A pedal bin stands on this part, which also carries the pedal's lever. Heights are from the floor; x, y from the middle, y rearward.

- A steel tube, 450 x 240 mm outside, 0.5 mm thick, corners 33 mm, is pushed on from above and must stay, its edge at 7 mm. It has windows 16 mm wide, 5 to 11 mm above that edge: at x ±45 and ±105 behind, x ±105 in front, y ±45 at the ends.
- A 6 mm shaft lies at y 0, height 40 mm, inserted sideways. Two bars, 2.5 mm thick, rock on it at x ±79.
- Stop the bars at 3.5° nose down and 8.6° nose up. Level, their undersides lie 7.5 mm below the axis in front, 7 mm near the rear end.
- 300 N presses the pedal 153 mm ahead of the shaft, at worst on one bar.
- Buckets hang down to 48 mm.
- Six rubber pads, 16 mm across, 3 mm thick, with 5 mm stems.
- Wet floors; 60,000 a year.

Water and 60,000 a year point to moulded polypropylene, with 2.5 mm walls and 1.5 mm ribs against sink marks.

The tube stands in a groove between an outer band and an inner spigot. Ten barbs on the spigot snap into its windows. Openings under the barbs let the mould form their catching faces without slides, and drain the groove.

Two 3 mm beams run from front to rear at x ±75.8 and carry the shaft in 6.2 mm bores. The bars sit right beside them, so the shaft hardly bends. Only these bores need slides.

Nose down, each bar lies on three ribs, 100 to 112 mm ahead of the shaft. Those ribs take 300 x 153 / 106 = 433 N at worst, about 28 MPa, so they need a test. One rib behind the shaft stops each bar the other way.

The pedal tips the bin forward, so the outer front pads sit at y −111, close to the edge.

The model, in FreeCAD:

```python
"""Base."""

import FreeCAD as App
import Part
from FreeCAD import Vector
from math import acos, atan2, cos, degrees, dist, hypot, radians, sin, tan

WIDTH, DEPTH, CORNER, BAND, EDGE = 460, 250, 38, 20, 1
WALL, RIB, ROOT, DRAFT, RIB_DRAFT = 2.5, 1.5, 0.7, 1, 0.5
PLAY = 0.2  # in loose fits
SHELL_INSET = 5
SHEET, SHELL_Z, SHELL_PLAY = 0.5, 7, 1.2  # the play round the spigots takes up the mouldings' shrinkage
WINDOW_EDGE = 5
BARB_W, BARB_H, BARB_OUT, BARB_X, BARB_Y, HINGE_BARB_X = 12, 4.4, 0.5, 105, 45, 45
KEEPER_X = 22
KEEPER_LEAD = 7
KEEPER_GAP = 0.3
BASE_KEEPER = 12
SKIRT_Z, FOOT_Z, FOOT_INSET, FOOT_X, FOOT_Y = 4.5, 0.5, 3, 118, 80
DECK_Z, SPIGOT_Z, GRID_X, GRID_Y = 13, 20, (-170, -76, 0, 76, 170), (-40, 0, 40)
PAD_H = 3
PAD_STEM = 5
CUP_D = 14
PAD_PAIRS = (190, 103), (190, -111), (65, -105)  # at the rear, close behind the front feet, and under the pedal's stops
BEAM_X, BEAM_T, BEAM_TOP, BEAM_END, BEARING_R, GUSSET = 75.8, 3, 35, 17, 7, 22  # bearings of the lever
STOP_Y, REST_Y, STOP_W, IDLE = (-112, -106, -100), 106, 10, 0.1  # the lever can fall IDLE degrees clear of the shut lid
RIM_Z = 406
HINGE_Y = 151
HINGE_UP = 5
LID_OPEN = 82
BAR_X = 79
PRESSED = 3.5
PIVOT_Z = 40
BAR_H = 15
BAR_REAR = 110
BAR_END = 6.5
BAR_BELLY = 22
SHAFT_HOLE = 6.2
CRANK = 17.5
CRANK_DIP = 37.5
SPIGOT = SHELL_INSET + SHEET + SHELL_PLAY
HINGE_Z = RIM_Z + HINGE_UP
BARBS = [App.Placement(Vector(0, 0, 0), App.Rotation(turn, 0, 0)) * App.Placement(Vector(side * along, size / 2 - SHELL_INSET, 0), App.Rotation())
         for side in (-1, 1) for turn, along, size in
         ((0, HINGE_BARB_X, DEPTH), (0, BARB_X, DEPTH), (90, BARB_Y, WIDTH), (180, BARB_X, DEPTH), (270, BARB_Y, WIDTH))]
PADS = [App.Placement(Vector(side * x, y, 0), App.Rotation()) for x, y in PAD_PAIRS for side in (-1, 1)]
LEVER = App.Placement(Vector(0, 0, PIVOT_Z), App.Rotation(0, 0, PRESSED))
CRANK_Y, CRANK_Z = -CRANK * cos(radians(CRANK_DIP)), CRANK * sin(radians(CRANK_DIP))
ROD_TOP = (HINGE_Y - CRANK * cos(radians(LID_OPEN - CRANK_DIP)), HINGE_Z + CRANK * sin(radians(LID_OPEN - CRANK_DIP)))
ROD_FOOT = (BAR_REAR * cos(radians(PRESSED)), PIVOT_Z + BAR_REAR * sin(radians(PRESSED)))
SHUT_Y, SHUT_Z, ROD_L = HINGE_Y + CRANK_Y, HINGE_Z - CRANK_Z - PIVOT_Z, dist(ROD_TOP, ROD_FOOT)
SWING = PRESSED - degrees(atan2(SHUT_Z, SHUT_Y) - acos((BAR_REAR**2 + SHUT_Y**2 + SHUT_Z**2 - ROD_L**2) / (2 * BAR_REAR * hypot(SHUT_Y, SHUT_Z))))


def spread(part, places):
    """Copies of the part, one at each place."""
    copies = []
    for place in places:
        copy = part.copy()
        copy.Placement = place * copy.Placement
        copies.append(copy)
    return Part.makeCompound(copies)


def wedge(w, d, height, in_x, in_y):
    """w by d at z = 0; at the height each side has come in by in_x or in_y."""
    solid = Part.makeWedge(-w / 2, 0, -d / 2, -d / 2 + in_y, -w / 2 + in_x,
                           w / 2, height, d / 2, d / 2 - in_y, w / 2 - in_x)
    return solid.rotated(Vector(0, 0, 0), Vector(1, 0, 0), 90)


def block(w, d, r, z0, z1, lean=DRAFT, x=0, y=0):
    """w by d at z0 with corners r; it narrows toward z1, or widens if the lean is negative."""
    height = abs(z1 - z0)
    if lean < 0:  # drawn from its wide end
        grow = height * tan(radians(-lean))
        return block(w + 2 * grow, d + 2 * grow, r + grow if r else 0, z1, z0, -lean, x, y)
    shrink = height * tan(radians(lean))
    if r:
        parts = [wedge(w - 2 * r, d, height, 0, shrink)]
        for turn, side_x, side_y in ((0, 1, 1), (90, -1, 1), (180, -1, -1), (270, 1, -1)):
            corner = Part.makeCone(r, r - shrink, height, Vector(0, 0, 0), Vector(0, 0, 1), 90)
            corner.Placement = App.Placement(Vector(side_x * (w / 2 - r), side_y * (d / 2 - r), 0), App.Rotation(turn, 0, 0))
            parts.append(corner)
        solid = wedge(w, d - 2 * r, height, shrink, 0).multiFuse(parts).removeSplitter()
    else:
        solid = wedge(w, d, height, shrink, shrink)
    if z1 < z0:
        solid = solid.rotated(Vector(0, 0, 0), Vector(1, 0, 0), 180)
    return solid.translated(Vector(x, y, z0))


def plan(inset, z0, z1, lean=DRAFT):
    """A block with the bin's outline, less an inset."""
    return block(WIDTH - 2 * inset, DEPTH - 2 * inset, CORNER - inset, z0, z1, lean)


def peg(d, z0, z1):
    """A round boss or core pin: d across at z0, narrower at z1."""
    height = abs(z1 - z0)
    return Part.makeCone(d / 2, d / 2 - height * tan(radians(DRAFT)), height, Vector(0, 0, z0), Vector(0, 0, z1 - z0))


def rib(points, thick, root, eye=None):
    """A drafted rib on the YZ plane, so thick at the height of its root; eye (y, z, r) adds a round end."""
    heights = [z for _, z in points] + ([eye[1] - eye[2] - 1, eye[1] + eye[2] + 1] if eye else [])
    outline = Part.makePolygon([Vector(-thick, y, z) for y, z in points + points[:1]])
    part = Part.Face(outline).extrude(Vector(2 * thick, 0, 0))
    if eye:
        end = Part.makeCylinder(eye[2], 2 * thick, Vector(thick, eye[0], eye[1]), Vector(-1, 0, 0))
        part = part.fuse(end).removeSplitter()
    return part.common(block(thick, 2 * WIDTH, 0, root, max(heights, key=lambda z: abs(z - root)), RIB_DRAFT))


def keepers(height):
    """Two ribs that lead in, and back, a shell wall whose outside is y = 0 and whose edge stands on z = 0."""
    front = SHELL_INSET - WALL + PLAY
    keeper = rib([(KEEPER_GAP, 0), (front, 0), (front, height), (KEEPER_GAP + PLAY / 2, height - KEEPER_LEAD)], RIB, 0)
    return spread(keeper, [App.Placement(Vector(x, 0, 0), App.Rotation()) for x in (-KEEPER_X, KEEPER_X)])


def barb_core():
    """The opening in the base through which the mould forms a barb's catching face; it also drains the groove."""
    return block(BARB_W + 1, SHELL_PLAY + SHEET + BARB_OUT + 2 * PLAY, 0, WINDOW_EDGE + PLAY, -WALL - 0.5, -3, y=(BARB_OUT - SHEET - SHELL_PLAY) / 2)


def above(place):
    """All the room above the XY plane of that place."""
    return spread(block(2 * WIDTH, 2 * WIDTH, 0, 0, WIDTH, 0), [place])


under, top, reach = DECK_Z - WALL, SKIRT_Z + BAND, DEPTH / 2 - SPIGOT - WALL / 2
beam = [(reach, DECK_Z), (reach, BEAM_END), (BEAM_TOP, PIVOT_Z), (-BEAM_TOP, PIVOT_Z), (-reach, BEAM_END), (-reach, DECK_Z)]
back, catch = -SHEET - SHELL_PLAY - 0.5, WINDOW_EDGE + PLAY

# the bars' rear ends lie on these when the tread is right up
rests = Part.makeCompound([block(STOP_W, WALL, 0, DECK_Z, PIVOT_Z, x=side * (BEAM_X + STOP_W / 2), y=REST_Y) for side in (-1, 1)])
taper = degrees(atan2(BAR_BELLY / 2 - BAR_END, BAR_REAR + BAR_END))
rests = rests.cut(above(
    LEVER
    * App.Placement(Vector(0, 0, 0), App.Rotation(0, 0, -SWING - IDLE))
    * App.Placement(Vector(0, 0, -BAR_BELLY / 2), App.Rotation(0, 0, taper))
))

# the pressed bars lie on these
stops = Part.makeCompound([block(STOP_W, WALL, 0, DECK_Z, PIVOT_Z, x=side * (BEAM_X + STOP_W / 2), y=y) for side in (-1, 1) for y in STOP_Y])
stops = stops.cut(above(LEVER * App.Placement(Vector(0, 0, -BAR_H / 2), App.Rotation())))

feet = (
    plan(FOOT_INSET, SKIRT_Z, FOOT_Z)
    .cut(plan(FOOT_INSET + WALL, FOOT_Z, SKIRT_Z))
    .cut(block(2 * FOOT_X, 2 * DEPTH, 0, FOOT_Z, SKIRT_Z, 20))
    .cut(block(2 * WIDTH, 2 * FOOT_Y, 0, FOOT_Z, SKIRT_Z, 20))
)

# ribs under the deck
grid = [block(RIB, DEPTH - 2 * (SPIGOT + 1), 0, under, SKIRT_Z, RIB_DRAFT, x=x) for x in GRID_X]
grid += [block(WIDTH - 2 * (SPIGOT + 1), RIB, 0, under, SKIRT_Z, RIB_DRAFT, y=y) for y in GRID_Y]

base = plan(0, SKIRT_Z, top)
base = base.makeFillet(EDGE, [e for e in base.Edges if e.CenterOfMass.z > top - 0.01])
base = (
    base.cut(plan(WALL + PLAY, SHELL_Z, top, -RIB_DRAFT))
    .fuse(plan(SPIGOT, SHELL_Z, SPIGOT_Z))  # the shell stands round this spigot
    .cut(plan(SPIGOT + WALL, DECK_Z, SPIGOT_Z, -DRAFT))
    .cut(plan(SPIGOT + WALL, SKIRT_Z, under))
    .removeSplitter()
)
base = base.makeFillet(ROOT, [e for e in base.Edges if min(abs(e.CenterOfMass.z - DECK_Z), abs(e.CenterOfMass.z - under)) < 0.01])
base = base.multiFuse([feet, stops, rests] + grid).removeSplitter()

# sockets for the pads
stem = Part.makeCylinder(PAD_STEM / 2, DECK_Z - PAD_H, Vector(0, 0, PAD_H))
base = (
    base.fuse(spread(peg(CUP_D, under, PAD_H), PADS))
    .cut(spread(peg(CUP_D - 2 * WALL, DECK_Z + ROOT, PAD_H + WALL), PADS))
    .cut(spread(stem, PADS))
    .removeSplitter()
)

# centre foot
base = base.fuse(peg(CUP_D, under, FOOT_Z)).cut(peg(CUP_D - 2 * WALL, DECK_Z, FOOT_Z + WALL)).removeSplitter()

# barbs
places = [App.Placement(Vector(0, 0, SHELL_Z), App.Rotation()) * place for place in BARBS]
barb = rib([(back, catch), (BARB_OUT, catch), (BARB_OUT, catch + SHEET), (back, catch + BARB_H)], BARB_W, catch)
base = (
    base.fuse(spread(barb, places))
    .fuse(spread(keepers(BASE_KEEPER), places))
    .cut(spread(barb_core(), places))
    .removeSplitter()
)

# beams from wall to wall carry the shaft, each with two gussets
places = [App.Placement(Vector(0, 0, 0), App.Rotation(turn, 0, 0)) * App.Placement(Vector(BEAM_X, 0, 0), App.Rotation()) for turn in (0, 180)]
gusset = rib([(0, DECK_Z), (GUSSET, DECK_Z), (0, PIVOT_Z - BEARING_R)], RIB, DECK_Z)
base = (
    base.fuse(spread(rib(beam, BEAM_T, DECK_Z, (0, PIVOT_Z, BEARING_R)), places))
    .fuse(spread(gusset, [place * App.Placement(Vector(0, side * BEARING_R, 0), App.Rotation(90, 0, 0)) for place in places for side in (-1, 1)]))
    .cut(Part.makeCylinder(SHAFT_HOLE / 2, 2 * BAR_X, Vector(-BAR_X, 0, PIVOT_Z), Vector(1, 0, 0)))
    .removeSplitter()
)

result = base
Part.show(result)
```
